On top of a combat robot's hollow steel mast sit its power link, its power lamp and the foot of its radio aerial. Design the plug that holds all three in the tube.

Datum: tube axis and the shoulder inside the tube.
- Tube: 38 mm bore from the shoulder to the open end, 32 mm up; 35 mm bore below.
- An M3 screw comes in through the tube's wall, 4 mm above the shoulder, at 150 degrees.
- Link socket: 28 × 14 mm with round ends, 18 mm high, its top 6 mm below the tube's end. Two sleeved barrels, 11.5 mm across and 14 mm long, hang from it 14 mm apart and carry up to 420 A at 24 V.
- Lamp: 5 mm LED with a 5.8 mm collar and two thin leads.
- Aerial foot: 6 mm across, 20 mm long, with a 3 mm lead.

A 40 g knock pulls with about 45 N. One a year.

The plug surrounds two live poles and the foot of an aerial inside a steel tube, so it has to insulate. Polycarbonate does, and it takes knocks. A single piece is turned from rod to 37.85 mm and then milled.

The link socket takes most of the room. Its slot is 24 mm deep, which sinks the socket by the 6 mm asked for and leaves an 8 mm floor under it. Two 12 mm holes in that floor let the barrels through. The M3 screw is tapped into the same floor, below the slot.

Lamp and aerial go on opposite sides of the slot, 12 mm off its middle, with just under 2 mm of wall between. The aerial's hole also sits 6 mm off the centre line and keeps 2.5 mm to the outside. It is 6.1 mm and runs right through, so the lead can wait in it until the aerial is joined. The lamp has a 6 mm seat, 6 mm deep, so only its tip stands out.

Slot and holes are loose fits, open at the top, and hold nothing by themselves. So link socket, lamp and aerial foot are glued in with epoxy, on roughened faces. Without it the socket can come up with the link when that is pulled, and leave the power on. The aerial is glued last, once its lead is joined. A worn socket means a new head.

The part in CadQuery (millimetres):

```python
"""Mast head."""

import math
import cadquery as cq

PITCH = {3: 0.5, 4: 0.7, 5: 0.8, 6: 1, 8: 1.25, 10: 1.5, 12: 1.75}  # ISO 261 coarse
TAP_DRILL = {3: 2.5, 4: 3.3, 5: 4.2, 6: 5, 8: 6.8, 10: 8.5, 12: 10.2}
DRILL_POINT = 118
LEAD_IN = 0.5
HEAD_D, HEAD_H, HEAD_PLAY = 38, 32, 0.15
HEAD_SCREW_ANGLE, HEAD_SCREW_Z, HEAD_THREAD = 150, 4, 7.5
LINK_L = 28
LINK_W = 14
LINK_PLAY = 0.2
LINK_POLES = (-7, 7)
LINK_SOCKET_H = 18
LINK_SUNK = 6
LINK_WAY = 12
LAMP_X, LAMP_SEAT, LAMP_SUNK, LAMP_WAY = -12, 6, 6, 4
AERIAL_AT = (12, 6)
AERIAL_HOLE = 6.1


def tapped_hole(d, depth):
    """The room of a drilled hole with its point, from z = 0 down; a thread of diameter d runs into a deeper pilot."""
    pilot, pilot_depth = TAP_DRILL[d], depth + 2 * PITCH[d]
    point = pilot / 2 / math.tan(math.radians(DRILL_POINT / 2))
    return (
        cq.Workplane("XZ")
        .polyline([
            (0, 0),
            (d / 2, 0),
            (d / 2, -depth),
            (pilot / 2, -depth),
            (pilot / 2, -pilot_depth),
            (0, -pilot_depth - point),
        ])
        .close()
        .revolve(360, (0, 0, 0), (0, 1, 0))
    )


thread = (
    tapped_hole(3, HEAD_THREAD)
    .rotate((0, 0, 0), (0, 1, 0), 90)
    .translate(((HEAD_D - HEAD_PLAY) / 2, 0, HEAD_SCREW_Z))
    .rotate((0, 0, 0), (0, 0, 1), HEAD_SCREW_ANGLE)
)

head = (
    cq.Workplane("XY")
    .circle((HEAD_D - HEAD_PLAY) / 2)
    .extrude(HEAD_H)
    .edges("%CIRCLE")
    .chamfer(LEAD_IN)
)
# the link's socket stands on the floor of this slot, glued in with epoxy
head = (
    head.faces(">Z")
    .workplane(origin=(0, 0, HEAD_H))
    .slot2D(LINK_L + LINK_PLAY, LINK_W + LINK_PLAY, 90)
    .cutBlind(-LINK_SUNK - LINK_SOCKET_H)
)
head = (
    head.faces(">Z")
    .workplane(origin=(0, 0, HEAD_H))
    .pushPoints([(0, y) for y in LINK_POLES])
    .hole(LINK_WAY)
    .cut(thread)
)
head = (
    head.faces(">Z")
    .workplane(origin=(0, 0, HEAD_H))
    .pushPoints([AERIAL_AT])
    .hole(AERIAL_HOLE)
)
head = (
    head.faces(">Z")
    .workplane(origin=(0, 0, HEAD_H))
    .pushPoints([(LAMP_X, 0)])
    .cboreHole(LAMP_WAY, LAMP_SEAT, LAMP_SUNK)
)

result = head
```
